This disc joins a palletizing robot's last reducer to whatever tool the customer bolts on, and 1,000 are needed a year for wet halls where tools are changed often. Measured up from the tool face, which follows ISO 9409-1-125-6-M10 (80 mm recess, 160 mm rim, 10 mm dowel at radius 62.5 and 0°), the reducer's output face lies at 30 mm; it has a 50 mm spigot 6 mm long, twelve M8 threads 16 mm deep on a 100 mm circle from 15°, a 10 mm pin hole at radius 38 and 0°, and a central oil plug with a 22 mm head that must stay within reach. The disc carries 110 kg and 730 N m of peak torque, and a 6 mm blade, pushed in from the side into a notch in the lower edge of the fixed case above, at 270°, must find its zero.

Torque, a standard face and frequent tool changes settle this piece. It is C45 steel, because the M10 threads are used again and again and aluminium threads would wear. It is turned, with tool face, rim and recess in one chucking so that they run true, then drilled, tapped, reamed and zinc plated.

Twelve M8 screws hold by friction: 12 x 25 kN x 0.15 x 0.05 m = 2,250 N m, three times the peak. Their heads sink in 14 mm counterbores 18 deep, clear of the tool. That leaves 12 mm of steel under them, and a 25 mm screw reaches 13 mm into the reducer.

The six M10 threads go right through the 30 mm. The 50 mm bore centres on the spigot and lets a key reach the oil plug. Behind the rim the disc is 164 mm across, and a 6 mm notch cut 6 mm into its edge takes the zero blade.

CAD program (build123d, mm):

```python
"""Tool flange."""

import math
from collections import namedtuple
from build123d import *

FLANGE_DROP = 251.5
LEAD_IN = 0.8
CUTTER = 19.05
BULL_NOSE = 2.286
PITCH = {3: 0.5, 4: 0.7, 5: 0.8, 6: 1, 8: 1.25, 10: 1.5, 12: 1.75, 16: 2, 20: 2.5, 24: 3}
CLEAR = {3: 3.4, 4: 4.5, 5: 5.5, 6: 6.6, 8: 9, 10: 11, 12: 13.5, 16: 17.5, 20: 21, 24: 28}
PX = (1, 0, 0)
PY = (0, 1, 0)
PZ = (0, 0, 1)
NZ = (0, 0, -1)
SIDES = (-1, 1)  # left, right


def polar(radius, angle, x=0, y=0):
    return x + radius * math.cos(math.radians(angle)), y + radius * math.sin(math.radians(angle))


def circle_of(count, diameter, start=0, x=0, y=0):
    return [polar(diameter / 2, start + 360 * k / count, x, y) for k in range(count)]


DISC_DOWEL = (38, 0)
DOWEL_D = 10
NOTCH = (24, 6)
NOTCH_DEPTH = 5
WRIST_OUTPUT = 221.5
DISC_PILOT = 50
DISC_BOLTS = circle_of(12, 100, 15)
WRIST_NOTCH = (0, -88)
TOOL_BOLTS, TOOL_DOWEL, TOOL_PILOT, TOOL_RIM = circle_of(6, 125, 30), (62.5, 0), 80, 160  # ISO 9409-1-125-6-M10


def outline(circles, inset=0, plane=Plane.XY):
    """The face inside a belt laid anticlockwise round circles (x, y, radius); a negative radius is a hollow, 0 a sharp corner."""
    circles = [(x, y, r - inset if r else 0) for x, y, r in circles]
    runs = []
    for (x0, y0, r0), (x1, y1, r1) in zip(circles, circles[1:] + circles[:1]):
        normal = math.degrees(math.atan2(y1 - y0, x1 - x0) - math.acos((r0 - r1) / math.hypot(x1 - x0, y1 - y0)))
        runs.append((polar(r0, normal, x0, y0), polar(r1, normal, x1, y1), normal))
    with BuildSketch(plane) as sketch:
        with BuildLine():
            for (x, y, r), before, after in zip(circles, runs[-1:] + runs, runs):
                if r:
                    sweep_angle = (after[2] - before[2]) % 360 - 360 * (r < 0)
                    ThreePointArc(before[1], polar(r, before[2] + sweep_angle / 2, x, y), after[0])
                Line(after[0], after[1])
        make_face()
    return sketch.sketch.face()


def box_of(x0, y0, x1, y1, r):
    return [(x0 + r, y0 + r, r), (x1 - r, y0 + r, r), (x1 - r, y1 - r, r), (x0 + r, y1 - r, r)]


def slot_of(x, y, length, width, slant=0):
    return [(*polar(end * (length - width) / 2, slant, x, y), width / 2) for end in SIDES]


def turned(profile):
    """A round body about z from its half section, as (diameter, z)."""
    with BuildPart() as body:
        with BuildSketch(Plane.XZ):
            with BuildLine():
                Polyline([(d / 2, z) for d, z in profile], close=True)
            make_face()
        revolve(axis=Axis.Z)
    return body.part


Cut = namedtuple("Cut", "kind label mouths way d depth cored through", defaults=(0, False))


def tap_drill(d):
    return {8: 6.8, 12: 10.2}.get(d, d - PITCH[d])


def swarf(cut):
    """What one feature takes away, with its mouth at the origin and looking up."""
    if cut.kind == "slot":
        return Solid.extrude(outline(slot_of(0, 0, *cut.d)), (0, 0, -cut.depth))
    if cut.kind == "recess":
        return Solid.revolve(outline(box_of(cut.cored / 2, -cut.depth, cut.d / 2, cut.depth, BULL_NOSE), plane=Plane.XZ), 360, Axis.Z)
    if isinstance(cut.d, tuple):
        return Solid.extrude(outline(box_of(-cut.d[0] / 2, -cut.d[1] / 2, cut.d[0] / 2, cut.d[1] / 2, CUTTER / 2)), (0, 0, cut.depth))
    if cut.kind in ("seat", "ream"):
        return turned([(0, 0), (cut.d + 2 * LEAD_IN, 0), (cut.d, -LEAD_IN), (cut.d, -cut.depth), (0, -cut.depth)])
    if cut.kind == "tap" and not cut.through:
        core, floor = tap_drill(cut.d), -cut.depth - 2 * PITCH[cut.d]
        return turned([(0, 0), (cut.d, 0), (cut.d, -cut.depth), (core, -cut.depth), (core, floor), (0, floor - 0.3 * core)])
    end = cut.depth if cut.kind in ("face", "spot") else -cut.depth
    tip = 0.3 * cut.d * (cut.kind == "drill" and not cut.through)
    return turned([(0, 0), (cut.d, 0), (cut.d, end), (0, end - tip)])


def across(way):
    """The direction of a rectangular face's length."""
    return PX if way[0] == 0 else PY if way[1] == 0 else PZ


def machine(cuts):
    """Cuts faces, seats, grooves and holes in the part that is being built."""
    add([Plane(mouth, across(cut.way), cut.way).location * shape for cut in cuts for shape in [swarf(cut)] for mouth in cut.mouths], mode=Mode.SUBTRACT)


def at_z(points, z, x=0, y=0):
    return [(x + u, y + v, z) for u, v in points]


def dowel_hole(spot, z, way):
    return Cut("ream", "dowel", at_z([spot], z), way, DOWEL_D, DOWEL_D + 1)


def ring_section(bore, steps, edge=0.4):
    """A stepped ring from (diameter, from, to), with its ends broken."""
    outside = [point for d, low, high in steps for point in ((d, low), (d, high))]
    (d0, z0), (d1, z1) = outside[0], outside[-1]
    inside = [(bore + 2 * edge, z0), (bore, z0 + edge), (bore, z1 - edge), (bore + 2 * edge, z1)] if bore else [(0, z0), (0, z1)]
    return [(d0 - 2 * edge, z0), (d0, z0 + edge), *outside[1:-1], (d1, z1 - edge), (d1 - 2 * edge, z1)], inside


def rounded_piece(section):
    outside, inside = section
    return turned(outside + inside[::-1])


DISC_HEIGHT = FLANGE_DROP - WRIST_OUTPUT
TOOL_FLANGE = (ring_section(0, [(TOOL_RIM, 0, 8), (164, 8, DISC_HEIGHT)], LEAD_IN)[0],
               [(TOOL_PILOT + 2, 0), (TOOL_PILOT, 1), (TOOL_PILOT, 8), (DISC_PILOT, 8), (DISC_PILOT, DISC_HEIGHT - 1), (DISC_PILOT + 2, DISC_HEIGHT)])
TOOL_FLANGE_CUTS = [Cut("drill", "carrier screws", at_z(DISC_BOLTS, 0), NZ, CLEAR[8], DISC_HEIGHT, through=True), Cut("spot", "counterbores", at_z(DISC_BOLTS, 18), NZ, 14, 18),
                    Cut("tap", "tool screws", at_z(TOOL_BOLTS, 0), NZ, 10, DISC_HEIGHT, through=True), dowel_hole(TOOL_DOWEL, 0, NZ),
                    dowel_hole(DISC_DOWEL, DISC_HEIGHT, PZ), Cut("slot", "zero notch", at_z([WRIST_NOTCH], DISC_HEIGHT), PZ, (*NOTCH, 90), 2 * NOTCH_DEPTH)]
section = TOOL_FLANGE
cuts = TOOL_FLANGE_CUTS

with BuildPart() as piece:
    add(rounded_piece(section))
    machine(cuts)

result = piece.part
```
